Where a power cable is bolted to a battery block, the joint stays live at all times and needs a touch-proof cover that comes off by hand when a block is changed. Measured from the terminal's face, on the bolt's axis, the lid is 5 mm below and the next tray 39 mm above; the cable lug has a palm 25 mm wide, and its sleeved barrel is 20 mm thick, has its axis 9 mm above the face and runs out to 49 mm, while the bolt's hexagon, 13 mm across flats, stands between 7.6 and 12.9 mm. The room reaches 40 C, and we need 5,000 a year in red for plus terminals and 5,000 in black for minus.

A soft cap that holds itself on the bolt's head needs no fastener and no tool. TPE is elastic enough for that, and 10,000 a year in two colours justify one injection mould.

- **Hood:** 34 mm wide at its foot, with 2 mm walls, so the 25 mm palm fits inside. It stands 23 mm above the terminal's face and clears the barrel by 2 mm.
- **Skirt:** it reaches 4 mm below the face and stops 1 mm above the lid, so the metal is covered but the cap isn't pushed up.
- **Grip:** an inner collar with a 14 mm bore stretches over the hexagon's corners, which measure 15 mm.
- **Mouth:** it is open at the bottom, so the cap goes on from above with the cable in place. Its top is 0.3 mm above the sleeve.
- **Draft:** 3 degrees on hood and mouth and 1 degree in the collar, all towards the open underside. The mould needs no slides.

The model, in CadQuery:

```python
"""Plus lug boot."""

import math
import cadquery as cq

LUG_D = 18
SLEEVE_WALL = 1
BOOT_R, BOOT_SKIRT, BOOT_WALL, BOOT_EDGE, BOOT_DRAFT = 17, 4, 2, 3, 3
LUG_BOOT = dict(height=23, reach=31)
BOOT_GRIP, BOOT_GRIP_Z = 14, 8  # grips the corners of the bolt's head


def boot_body(height, reach, wall=0):
    """The outside of a boot or, with a wall, the room in it. The origin is the pole's face; a hood runs along +x, with its round end centred at reach."""
    width = 2 * (BOOT_R - wall)
    return (
        cq.Workplane("XY", origin=(reach / 2, 0, -BOOT_SKIRT))
        .slot2D(reach + width, width)
        .extrude(BOOT_SKIRT + height - wall, taper=BOOT_DRAFT)
        .faces(">Z")
        .edges()
        .fillet(BOOT_EDGE - wall)
    )


def boot(height, reach, mouth_w, mouth_h):
    """A cap over a terminal, with a mouth for the conductor and a collar that grips the bolt's head."""
    outside, room = boot_body(height, reach), boot_body(height, reach, BOOT_WALL)
    tall = height - BOOT_WALL - BOOT_GRIP_Z
    bore, collar, lean = BOOT_GRIP / 2, BOOT_GRIP / 2 + 0.6 * BOOT_WALL, tall * math.tan(math.radians(1))
    low = mouth_w / 2
    high = low - (BOOT_SKIRT + mouth_h) * math.tan(math.radians(BOOT_DRAFT))
    mouth = (
        cq.Workplane("YZ", origin=(reach, 0, 0))
        .polyline([(-low, -BOOT_SKIRT), (low, -BOOT_SKIRT), (high, mouth_h), (-high, mouth_h)])
        .close()
        .extrude(BOOT_R)
    )
    grip = cq.Vector(0, 0, BOOT_GRIP_Z)
    return (
        outside.cut(room)
        .cut(mouth)
        .union(cq.Workplane(obj=cq.Solid.makeCone(collar, collar + lean, tall, pnt=grip)))
        .cut(cq.Workplane(obj=cq.Solid.makeCone(bore, bore - lean, tall, pnt=grip)))
    )


result = boot(**LUG_BOOT, mouth_w=LUG_D + 2 * SLEEVE_WALL + 2, mouth_h=LUG_D + SLEEVE_WALL + 0.3)
```
